Datum: middle of the top face; x along the travel, z down negative.
- Ties two guide blocks into one carriage and anchors both ends of its drive belt.
- Blocks: 44 wide, tops at z -11.2, centred at x ±83, each with four M5 threads 6 deep at ±18, ±16 about its centre. Grease ports at x ±53. Their rail lies against a datum shoulder on its +y side.
- Belt: AT5, 50 wide, teeth down, arriving from both ends with its back at the top face; 2,110 N at most.
- A flat yoke, 254 x 42, lies on top: M6 at (±50, ±12), dowels at (-26, 8) and (26, -8). It delivers grease at (0, ±15).
- All screws are tightened through a 44 mm slot above.
- Room: 254 long, 86 wide, down to z -38.
- Indoors, dry.
- 300 a year.

The plate is a saddle, 252 x 64 x 31 mm, milled from 7075-T6. Only 11.2 mm lies over the blocks, and it must hold the belt above and the screws below. The M5 heads sink until 2.8 mm is left under them, which puts them 0.6 mm below the belt grooves. An M5 drawn to 6 kN presses there with about 180 MPa, hence the strong alloy.

One inner flank is the datum edge for both blocks; the other side has 1 mm of room. The seat and this edge are cut in one set-up.

Each belt end gets an open bed with twelve grooves, so the fitter sees every tooth seated. At full pull that is 176 N a tooth if they share evenly. The bed is 1.35 mm deep for a 1.5 mm belt band, so the yoke squeezes it by 0.15 mm. A gate 51 mm wide centres the belt as it leaves.

Two grease channels, each ringed by an O-ring groove, lead from the yoke to one block each.

The part in CadQuery (millimetres):

```python
"""Block plate. A saddle over both guide blocks, with one datum edge for the two. Each end of the belt is laid from above into a toothed bed,
where all its teeth can be seen through the slot. Origin in the middle of its top face."""

from math import atan2, degrees, hypot, radians, tan
import cadquery as cq

CLEAR = {3: 3.4, 4: 4.5, 5: 5.5, 6: 6.6, 8: 9.0}
CAP_SEAT = {5: 9.5, 6: 11.0}
LEAD_IN = 0.5
SIDES = (-1, 1)
RAIL_Z = 35
DOWEL_D, DOWEL_SLOT = 6, 1
BLOCK_W = 44
BLOCK_H = 30
BLOCK_HOLES = [(a * 18, b * 16) for a in SIDES for b in SIDES]
BLOCK_PORT = -30
BLOCK_X = 83
BELT_PITCH = 5
BELT_BAND = 1.5
TOOTH_TIP = 2.5
MAIN_BELT_W = 50
GREASE_FEED = 15
YOKE_Z = 76.2
YOKE_SCREWS = [(a * 50, b * 12) for a in SIDES for b in SIDES]
YOKE_DOWELS = [(s * 26, -s * 8) for s in SIDES]
BLOCK_PLATE_L, BLOCK_PLATE_W, BLOCK_PLATE_H, BLOCK_ROOM, BLOCK_GRIP = 252, 64, 31, 1, 2.8
BLOCK_SEAT = YOKE_Z - RAIL_Z - BLOCK_H  # thickness over the blocks
BLOCK_SCREWS = [(s * BLOCK_X + x, y) for s in SIDES for x, y in BLOCK_HOLES]
BELT_END, GRIP_TEETH, GRIP_FLANK, GRIP_DEPTH, BELT_SQUEEZE = 60, 12, 30, 1.4, 0.15  # the toothed beds for the belt's ends
GRIP_GROOVES = [BELT_END + (k + 0.5) * BELT_PITCH for k in range(GRIP_TEETH)]
BED_FROM, BED_TO, BED_DEPTH = BELT_END - 0.5, BELT_END + GRIP_TEETH * BELT_PITCH + 0.6, BELT_BAND - BELT_SQUEEZE
GATE_W, GATE_DEPTH, GATE_RELIEF = MAIN_BELT_W + 1, 3.2, 2.5  # centres the belt where it leaves a bed
GREASE_X, GREASE_D, GREASE_GROOVE = BLOCK_X + BLOCK_PORT, 3, 1.5
GREASE_WAYS = [((0, s * GREASE_FEED), (s * GREASE_X, 0)) for s in SIDES]  # from each of the yoke's grease outlets to its own block
GREASE_RUN, GREASE_ANGLE = hypot(GREASE_X, GREASE_FEED), -degrees(atan2(GREASE_FEED, GREASE_X))
SEAL_DEPTH = 1.15
SEAL_GROOVE = 2
OVAL_SEAL_W = 7


def bored(body, points, d, depth):
    """A seat with its lead-in."""
    return body.pushPoints(points).cskHole(d, d + 2 * LEAD_IN, 90, depth=depth)


def dowel_pair(body, points, d, depth):
    """A reamed hole that locates, and a short slot, along x, that clocks."""
    body = bored(body, points[:1], d, depth)
    return body.pushPoints(points[1:]).slot2D(DOWEL_SLOT + d, d).cutBlind(-depth)


def grease_ways():
    """The middle of each grease channel."""
    return [((x0 + x1) / 2, (y0 + y1) / 2) for (x0, y0), (x1, y1) in GREASE_WAYS]


def mirrored(half):
    """A closed outline from its right half."""
    return half + [(-u, v) for u, v in reversed(half)]


mouth = TOOTH_TIP + 2 * GRIP_DEPTH * tan(radians(GRIP_FLANK))
groove = (
    cq.Workplane("XZ")
    .polyline(mirrored([(TOOTH_TIP / 2, -GRIP_DEPTH), (mouth / 2, 0)]))
    .close()
    .extrude(BLOCK_PLATE_W / 2, both=True)
)
grooves = (
    cq.Workplane("XY")
    .pushPoints([(s * x, 0, -BED_DEPTH) for s in SIDES for x in GRIP_GROOVES])
    .eachpoint(lambda loc: groove.val().moved(loc))
)

# the datum edge is on the side of the rail's shoulder
saddle = (
    cq.Workplane("XY", origin=(0, -BLOCK_ROOM / 2, -BLOCK_SEAT))
    .rect(BLOCK_PLATE_L, BLOCK_W + BLOCK_ROOM)
    .extrude(-BLOCK_PLATE_H)
)

plate = (
    cq.Workplane("XY")
    .rect(BLOCK_PLATE_L, BLOCK_PLATE_W)
    .extrude(-BLOCK_PLATE_H)
    .cut(saddle)
    .pushPoints([(s * (BED_FROM + BED_TO) / 2, 0) for s in SIDES])
    .rect(BED_TO - BED_FROM, BLOCK_PLATE_W)
    .cutBlind(-BED_DEPTH)
    .cut(grooves)
)

# gates, each behind a relief right across that keeps its corners out of the belt
plate = (
    plate.pushPoints([(s * BLOCK_PLATE_L / 2, 0) for s in SIDES])
    .rect(BLOCK_PLATE_L - 2 * BED_TO, GATE_W)
    .cutBlind(-GATE_DEPTH)
    .pushPoints([(s * (BED_TO + GATE_RELIEF / 2), 0) for s in SIDES])
    .rect(GATE_RELIEF, BLOCK_PLATE_W)
    .cutBlind(-GATE_DEPTH)
)

plate = (
    plate.pushPoints(BLOCK_SCREWS)
    .cboreHole(CLEAR[5], CAP_SEAT[5], BLOCK_SEAT - BLOCK_GRIP, depth=BLOCK_SEAT)
    .pushPoints(YOKE_SCREWS)
    .hole(6, depth=BLOCK_SEAT)
)
plate = dowel_pair(plate, YOKE_DOWELS, DOWEL_D, BLOCK_SEAT)

# an O-ring runs round each grease channel
plate = (
    plate.pushPoints(grease_ways())
    .slot2D(GREASE_RUN + OVAL_SEAL_W + SEAL_GROOVE, OVAL_SEAL_W + SEAL_GROOVE, GREASE_ANGLE)
    .pushPoints(grease_ways())
    .slot2D(GREASE_RUN + OVAL_SEAL_W - SEAL_GROOVE, OVAL_SEAL_W - SEAL_GROOVE, GREASE_ANGLE)
    .cutBlind(-SEAL_DEPTH)
)
plate = (
    plate.pushPoints(grease_ways())
    .slot2D(GREASE_RUN + GREASE_D, GREASE_D, GREASE_ANGLE)
    .cutBlind(-GREASE_GROOVE)
    .pushPoints([port for _, port in GREASE_WAYS])  # down to each block's top port
    .hole(GREASE_D, depth=BLOCK_SEAT)
)

result = plate
```
